This duct leads fan air through a server's heat sinks and memory. In mm, X runs rearward from the fan rack's slots, Y across from its far groove, Z up from the chassis floor.

- Board: top Z6, front edge X45. Sink tops Z78, lid Z86, rack top Z80–82.
- Slots: 14 x 2, at Y40 and Y206.
- Upright grooves, 1.5 wide, open rearward: mouths at X5 Y0 and X20 Y239.
- Opening for a hook, in the rack beside the far groove: X-4 to 5, Y-8 to 0, Z76–80.
- Cooled parts: X120–200, Y30–200; X240–340, Y30–140.
- Connectors: beyond Y215 from X120; beyond Y155 from X245.
- Double-sided tape: two strips, 70 x 10 x 0.4.

Pressure is 45 Pa, at times 70. It must be insulating, V-0, good for 5–70 °C, under 130 g and fitted without tools; the lid may press with 10 N. Quantity: 20,000 a year, tooling under €10,000.

Mass and tooling cost point to film: 0.76 mm black V-0 polycarbonate, die-cut as one blank and folded hot, weighs 113 g. A mould would cost far more than the die.

The roof's underside is at Z79.5, 1.5 mm over the sinks. The far wall is straight; the near one steps in round the connectors. Walls hung from the roof on both sides of a hollow corner would overlap in the blank, so the stepped wall continues from the front wall as a strip. A 12 mm flap under the roof and a 12 mm lap inside the rear wall take the tape.

The rack stands higher than the roof's underside, so a 29 mm ramp rises at 20° to a crest at Z90.3. The lid presses it down 4.3 mm, which holds the front on the board. Reliefs of 15 mm beside its root let it spring.

A near tab and a far flange enter the grooves, the hook on the flange enters its opening, and two 12 mm lip tabs enter the slots.

The part in FreeCAD (millimetres):

```python
"""Shroud. Here x runs forward from the outlet, and y = 0 is the roof's straight edge:
the brief's X is 384.5 - x, its Y is 26.5 - y, and Z is the same."""

from math import cos, radians, sin, tan

import FreeCAD as App
import Part
from FreeCAD import Vector

BOARD_Z = 6
SOCKET_H, SINK_H, SINK_GAP = 8, 64, 1.5
FILM = 0.76
BEND_R = 0.8
CORNER_R = 1.5
RELIEF = 3  # the narrowest slot of a steel-rule die
NECK, ROOT_R = 1.5, 1  # a crease that ends inside the blank stands on a neck with a round root
CEILING_Z = BOARD_Z + SOCKET_H + SINK_H + SINK_GAP
ROOF_L = 340
OUTLET_W = 120
INLET_W = 208
WINDOW_L, WINDOW_W = 19, 13
WINDOW_X, WINDOW_Y = 27, -51  # the middle one
WINDOW_PITCH, WINDOWS = 39, 3
WALL_H = CEILING_Z - BEND_R - BOARD_Z
FRONT_L = 53
JOG_L, JOG_TURN = 30, 55
MIDDLE_L = 99
RETURN_TURN = 70
FLAP_MARGIN = 9
LAP_W = 12  # of the flap under the roof, and of the lap inside the rear wall
TAPE_T = 0.4
RAMP_L, RAMP_RISE = 29, 20
RAMP_RELIEF = 15  # the walls' creases end short of the ramp, so that it can spring
LIP_L, LIP_FALL = 14, 10
LIP_TAB_W, LIP_TAB_L = 12, 8
LIP_TABS = (6, 172)  # from the lip's far end
TAB_L, TAB_TOP, TAB_R, TAB_TURN = 28, 23, 4, 7
FLARE_L, FLARE_TURN = 38, 45
FLARE_TOP = 3  # below the far wall's crease, behind the ramp
FLANGE_L, FLANGE_TURN = 14, 55
HOOK_W, HOOK_L, HOOK_FOLD = 5, 6, 80
FINGER_W, FINGER_L, FINGER_FOLD = 3, 3, 30
ROOF_Z = CEILING_Z + FILM
ROOF = App.Placement(Vector(0, 0, ROOF_Z), App.Rotation())
CREASE_END = ROOF_L - RAMP_RELIEF
RAMP_W = INLET_W - 2 * NECK


def rearward(start, length, turn=0):
    """The next point along the stepped side of the roof, turned inward."""
    return start[0] - length * cos(radians(turn)), start[1] + length * sin(radians(turn))


JOG_OUT = (ROOF_L - FRONT_L, -INLET_W)
JOG_IN = rearward(JOG_OUT, JOG_L, JOG_TURN)
STEP_OUT = rearward(JOG_IN, MIDDLE_L)
RETURN_L = (-OUTLET_W - STEP_OUT[1]) / sin(radians(RETURN_TURN))
STEP_IN = rearward(STEP_OUT, RETURN_L, RETURN_TURN)


def setback(turn):
    """What a wall loses of its length at a hollow corner of the roof."""
    return (2 * BEND_R + FILM) * tan(radians(turn / 2))


def panel(plane, *corners):
    """A flat panel whose outer face lies on the plane. A corner is (u, v), or (u, v, radius)."""
    outline = [Vector(corner[0], corner[1], 0) for corner in corners]
    sheet = Part.Face(Part.makePolygon(outline + outline[:1])).extrude(Vector(0, 0, -FILM))
    for u, v, radius in (corner for corner in corners if len(corner) == 3):
        middle_of_edge = Vector(u, v, -FILM / 2)
        edge = min(sheet.Edges, key=lambda e: e.CenterOfMass.distanceToPoint(middle_of_edge))
        sheet = sheet.makeFillet(radius, [edge])
    sheet.Placement = plane
    return sheet


def flap(plane, width, length, radius=CORNER_R):
    """A rectangular panel whose free corners are round."""
    return panel(plane, (0, 0), (width, 0), (width, length, radius), (0, length, radius))


def opening(plane, at, length, width, radius):
    """The cutter of a round-cornered opening, centred on a point of a panel."""
    u, v = at
    return panel(
        plane,
        (u - length / 2, v - width / 2, radius), (u + length / 2, v - width / 2, radius),
        (u + length / 2, v + width / 2, radius), (u - length / 2, v + width / 2, radius)
    )


def relief(plane, at, length, width=2 * NECK):
    """The cutter of a round-cornered notch, centred on a point of a panel's edge."""
    return opening(plane, at, length, width, ROOT_R)


def crease(plane, a, b, angle):
    """A crease left of a panel's edge a-b; a positive angle folds toward the inside of the duct.
    Returns the crease and the plane of the next panel: its origin at a, u along the crease, v away from it."""
    a, b = plane.multVec(Vector(a[0], a[1], 0)), plane.multVec(Vector(b[0], b[1], 0))
    out = plane.Rotation.multVec(Vector(0, 0, 1))
    along = (b - a).normalize()
    pivot = -(BEND_R + FILM) if angle > 0 else BEND_R  # height of the bend's axis over the outer face
    section = Part.Face(Part.makePolygon([a, b, b - out * FILM, a - out * FILM, a]))
    bend = section.revolve(a + out * pivot, along * (-1 if angle > 0 else 1), abs(angle))
    away = out.cross(along)
    normal = out * cos(radians(angle)) + away * sin(radians(angle))
    rotation = App.Rotation(along, normal.cross(along), normal, "ZXY")
    return bend, App.Placement(a + (out - normal) * pivot, rotation)


# Roof and windows, and the reliefs where the walls' creases end
roof = panel(ROOF, (0, 0), (0, -OUTLET_W), STEP_IN, STEP_OUT, (*JOG_IN, CORNER_R), JOG_OUT,
             (ROOF_L, -INLET_W), (ROOF_L, 0))
for i in range(WINDOWS):
    y = WINDOW_Y + (i - (WINDOWS - 1) / 2) * WINDOW_PITCH
    roof = roof.cut(opening(ROOF, (WINDOW_X, y), WINDOW_L, WINDOW_W, CORNER_R))
roof = roof.cut(relief(ROOF, (STEP_IN[0] - RELIEF / 2, -OUTLET_W), RELIEF))
roof = roof.cut(relief(ROOF, JOG_OUT, 2 * (RELIEF + NECK)))
for y in (0, -INLET_W):
    roof = roof.cut(relief(ROOF, (ROOF_L, y), 2 * RAMP_RELIEF))
shroud = [roof]

# Rear wall
rear_l = STEP_IN[0] - RELIEF
bend, rear = crease(ROOF, (rear_l, -OUTLET_W), (0, -OUTLET_W), 90)
shroud += [bend, flap(rear, rear_l, WALL_H)]

# Front wall
front_l = FRONT_L - RAMP_RELIEF
hinge_l = front_l - RELIEF - NECK
bend, front = crease(ROOF, (CREASE_END, -INLET_W), (CREASE_END - hinge_l, -INLET_W), 90)
front_wall = panel(
    front, (0, 0), (front_l, 0), (front_l, WALL_H), (-RAMP_RELIEF, WALL_H), (-RAMP_RELIEF, TAB_TOP),
    (NECK - RAMP_RELIEF, TAB_TOP, ROOT_R), (NECK - RAMP_RELIEF, NECK, CORNER_R), (0, NECK, ROOT_R)
).cut(relief(front, (hinge_l + RELIEF / 2, 0), RELIEF))
shroud += [bend, front_wall]

# Locating tab: it passes the board's edge and stands on the chassis floor
root_h = WALL_H - TAB_TOP
tab_h = root_h + BOARD_Z
bend, tab = crease(front, (-RAMP_RELIEF, TAB_TOP), (-RAMP_RELIEF, WALL_H), -TAB_TURN)
shroud += [
    bend,
    panel(tab, (0, 0), (root_h, 0), (root_h, NECK, ROOT_R), (tab_h, NECK, CORNER_R), (tab_h, TAB_L, TAB_R),
          (0, TAB_L, TAB_R))
]

# Jog
jog_l = JOG_L - setback(JOG_TURN)
bend, jog = crease(front, (front_l, WALL_H), (front_l, 0), JOG_TURN)
shroud += [bend, panel(jog, (0, 0), (WALL_H, 0), (WALL_H, jog_l), (0, jog_l))]

# Middle wall, with the flap that is taped under the roof between two reliefs
middle_l, flap_h = MIDDLE_L - setback(JOG_TURN), WALL_H - FILM - TAPE_T
flap_ends = (FLAP_MARGIN, middle_l - FLAP_MARGIN)
bend, middle = crease(jog, (0, jog_l), (WALL_H, jog_l), -JOG_TURN)
middle_wall = panel(
    middle, (0, 0), (WALL_H, 0), (WALL_H, flap_ends[0]), (flap_h, flap_ends[0]),
    (flap_h, flap_ends[1]), (WALL_H, flap_ends[1]), (WALL_H, middle_l), (0, middle_l)
)
for v in (flap_ends[0] - RELIEF / 2, flap_ends[1] + RELIEF / 2):
    middle_wall = middle_wall.cut(relief(middle, (flap_h, v), 2 * RELIEF, RELIEF))
shroud += [bend, middle_wall]
bend, roof_flap = crease(middle, (flap_h, flap_ends[1]), (flap_h, flap_ends[0]), 90)
shroud += [bend, flap(roof_flap, middle_l - 2 * FLAP_MARGIN, LAP_W)]

# Return wall: it closes the step from board to roof, and its lap is taped inside the rear wall
back_l = RETURN_L - setback(RETURN_TURN) + (FILM + TAPE_T) / sin(radians(RETURN_TURN))
bend, back = crease(middle, (0, middle_l), (WALL_H, middle_l), RETURN_TURN)
shroud += [bend, panel(back, (0, 0), (WALL_H, 0), (WALL_H, back_l), (0, back_l))]
bend, lap = crease(back, (0, back_l), (WALL_H, back_l), -RETURN_TURN)
shroud += [bend, flap(lap, WALL_H, LAP_W)]

# Ramp, lip and lip tabs
bend, ramp = crease(ROOF, (ROOF_L, -NECK), (ROOF_L, NECK - INLET_W), -RAMP_RISE)
shroud += [bend, panel(ramp, (0, 0), (RAMP_W, 0), (RAMP_W, RAMP_L), (0, RAMP_L))]
bend, lip = crease(ramp, (0, RAMP_L), (RAMP_W, RAMP_L), RAMP_RISE + LIP_FALL)
necks = [corner for u in LIP_TABS for corner in
         ((u, LIP_L, ROOT_R), (u, LIP_L + NECK), (u + LIP_TAB_W, LIP_L + NECK), (u + LIP_TAB_W, LIP_L, ROOT_R))]
shroud += [
    bend,
    panel(lip, (0, 0), (RAMP_W, 0), (RAMP_W, LIP_L, CORNER_R), *necks[::-1], (0, LIP_L, CORNER_R))
]
for u in LIP_TABS:
    bend, lip_tab = crease(lip, (u, LIP_L + NECK), (u + LIP_TAB_W, LIP_L + NECK), 90 - LIP_FALL)
    shroud += [bend, flap(lip_tab, LIP_TAB_W, LIP_TAB_L)]

# Far wall: plain along its middle
bend, far = crease(ROOF, (0, 0), (CREASE_END, 0), 90)
shroud += [
    bend,
    panel(far, (0, 0), (CREASE_END, 0), (CREASE_END, FLARE_TOP, ROOT_R), (ROOF_L, FLARE_TOP), (ROOF_L, WALL_H),
          (0, WALL_H, CORNER_R))
]

# Flare, flange and hook
flare_h, hook_v = WALL_H - FLARE_TOP, FLANGE_L - HOOK_W
bend, flare = crease(far, (ROOF_L, WALL_H), (ROOF_L, FLARE_TOP), -FLARE_TURN)
shroud += [bend, panel(flare, (0, 0), (flare_h, 0), (flare_h, FLARE_L), (0, FLARE_L))]
bend, flange = crease(flare, (0, FLARE_L), (flare_h, FLARE_L), FLANGE_TURN)
shroud += [
    bend,
    panel(flange, (0, 0), (flare_h, 0), (flare_h, hook_v, ROOT_R), (flare_h + NECK, hook_v),
          (flare_h + NECK, FLANGE_L), (0, FLANGE_L, CORNER_R))
]
bend, hook = crease(flange, (flare_h + NECK, FLANGE_L), (flare_h + NECK, hook_v), -HOOK_FOLD)
finger_v = HOOK_L - FINGER_W
shroud += [
    bend,
    panel(hook, (0, 0), (HOOK_W, 0), (HOOK_W, HOOK_L, CORNER_R), (-NECK, HOOK_L), (-NECK, finger_v),
          (0, finger_v, ROOT_R))
]
bend, finger = crease(hook, (-NECK, finger_v), (-NECK, HOOK_L), -FINGER_FOLD)
shroud += [bend, flap(finger, FINGER_W, FINGER_L, ROOT_R)]

result = shroud[0].multiFuse(shroud[1:]).removeSplitter()
Part.show(result)
```
